- Two of these hold a hand knob at each of its levels. The knob sets a mower's cutting height, and the cutter's weight turns it back with 0.18 N m.
- Datum: the knob's axis, and the top of the two bosses that carry the spring.
- Notched ring on the knob's pinion, mean radius 25 mm: a V notch every 22.5°, 7.2 mm wide and 3 mm deep. Its crest lies 4.1 mm below the datum.
- Bosses for 3.5 mm screws: on a line that touches the 25 mm circle, 38.4 and 49.4 mm from the point of contact.
- The knob turns both ways and should click alike.
- Inside a closed housing, with some condensation.
- 30,000 a year.

The spring is a leaf, 10 x 0.8 mm, of hard stainless strip 301, which needs no heat treatment or plating. Two holes fix its direction.

From the screws it slopes down by 7.8° and ends in a round nose of 4 mm radius. Pressed up into its place in the notch, the nose has flanks of about 45° on both sides, so it clicks alike in both directions. The nose rests on the notch's flanks, 1.2 mm above the bottom, and so takes up all play. It has to rise 1.8 mm to pass a crest.

The leaf is formed about 1.6 mm lower than it sits, which presses the nose down with about 9 N. With a first bend of 5° it would be formed just as it sits, and would only touch the notch. The cutter would turn the knob back by 2°, until each of the two leaves had risen 0.8 mm and pressed with 4.3 N; that just holds 2 x 4.3 x 0.83 x 0.025 = 0.18 N m, with play and little to spare. So the first bend is 7.8°: 2.8° more over 33.4 mm lowers the nose by 1.6 mm, to 7.5 mm below the datum. On flanks of 40° two leaves hold 2 x 9 x 0.83 x 0.025 = 0.37 N m, twice what the cutter's weight asks. On the crest the leaf bends 3.4 mm in all, about 640 MPa at the edge of the screw's head, which hard 301 bears. A stamping tool pierces, shears and forms it in one run.

CAD program (build123d, mm):

```python
"""Detent spring, drawn as it is formed; in a notch its nose sits 1.6 mm higher. z = 0 is the top of the bosses; the knob's axis stands at x = 54.4, y = -25."""

import math
from build123d import *

DETENT_T = 0.8
DETENT_W = 10
DETENT_LEGS = [21, (-7.8, 3.2), 27, (-40, 3.2), 2, (90, 3.2), 4]  # at 5 degrees the nose would only touch the notch; 2.8 more press it down with 9 N
DETENT_HOLES = (5, 16)
DETENT_HOLE_D = 3.8


def polar(r, degrees):
    return r * math.cos(math.radians(degrees)), r * math.sin(math.radians(degrees))


def bent(legs, t, width):
    """A strip along x with its underside on z = 0: lengths, and bends (angle upward, inner radius) between them."""
    at, heading, low, high = Vector(0, 0), 0, [], []
    up = lambda angle: Vector(*polar(1, angle + 90))
    for leg in legs:
        if isinstance(leg, tuple):
            angle, r = leg
            r = r + t if angle > 0 else -r
            centre, turns = at + up(heading) * r, (heading, heading + angle / 2, heading + angle)
            low.append(Edge.make_three_point_arc(*(centre - up(a) * r for a in turns)))
            high.append(Edge.make_three_point_arc(*(centre - up(a) * (r - t) for a in turns)))
            at, heading = centre - up(turns[2]) * r, turns[2]
        else:
            end = at + Vector(*polar(leg, heading))
            low.append(Edge.make_line(at, end))
            high.append(Edge.make_line(at + up(heading) * t, end + up(heading) * t))
            at = end
    side = Face(Wire([*low, Edge.make_line(at, at + up(heading) * t), *high, Edge.make_line((0, t), (0, 0))]))
    return Solid.extrude(Plane.XZ.offset(-width / 2) * side, (0, -width, 0))


with BuildPart() as spring:
    add(bent(DETENT_LEGS, DETENT_T, DETENT_W))
    with Locations(*[(x, 0) for x in DETENT_HOLES]):
        Cylinder(DETENT_HOLE_D / 2, 4 * DETENT_T, mode=Mode.SUBTRACT)

result = spring.part
```
